- Hinge between a jack's hand lever and its pump plunger.
- Measured from the middle of the plunger's eye, along the hinge axis.
- Eye: 11 mm wide, 7.2 mm hole.
- Lever: two hardened steel cheeks, each 2 mm thick, with outer faces 7.8 mm from the middle and 7.2 mm holes.
- Force across the hinge: 6.4 kN when the overload valve opens.
- The lever rocks through about 64 degrees each stroke.
- It has to come out with pliers when the pump seal is changed, and must not work loose in use.
- Exposed to oil and dust.
- Quantity: 3,000 a year.

Bending is the hardest load here, since the cheeks hold the pin just outside a wide eye. At 7 mm diameter the moment is 3.2 kN × (6.8 − 2.75) mm = 13 N·m, which gives 385 MPa. Shear is 6.4 kN / 77 mm² = 83 MPa. Tempered 42CrMo4 carries both, where mild steel would bend.

The pin is turned with a 14 × 3 mm head on one side and cross-drilled 1.6 mm for a split pin on the other. Pliers are then enough to remove it, and rocking can't unscrew anything.

The cross hole's near edge lies 0.6 mm beyond the far cheek, so the cheeks are never clamped. Another 3 mm of steel follows the hole's centre, for a shank of 20 mm. A 0.5 mm chamfer helps it through three holes in line. Blackening gives light rust protection without closing the 0.2 mm play.

The model, in CadQuery:

```python
"""Plunger pin. Z is the hinge axis; z = 0 is under the head, 7.8 mm from the middle of the eye, and the shank runs toward -z."""

import cadquery as cq

EDGE = 0.5  # usual chamfer
PIN_D = 7
SPLIT_D = 1.6
PIN_FLOAT = 0.6
PIN_TAIL = 3
PLUNGER_PIN_HEAD = (14, 3)
SOCKET_T = 2
SOCKET_GAP = 11.6
SOCKET_W = SOCKET_GAP + 2 * SOCKET_T


def split_at(grip):
    """From under a pin's head to its split pin."""
    return grip + PIN_FLOAT + SPLIT_D / 2


def make_pin(grip, head, high):
    length = split_at(grip) + PIN_TAIL
    shank = cq.Workplane("XY").circle(PIN_D / 2).extrude(-length).faces("<Z").edges().chamfer(EDGE)
    cap = cq.Workplane("XY").circle(head / 2).extrude(high).faces(">Z").edges().chamfer(EDGE)
    cross_hole = (
        cq.Workplane("XZ", origin=(0, 0, -split_at(grip)))
        .circle(SPLIT_D / 2)
        .extrude(PIN_D, both=True)
    )
    return shank.union(cap).cut(cross_hole)


result = make_pin(SOCKET_W, *PLUNGER_PIN_HEAD)
```
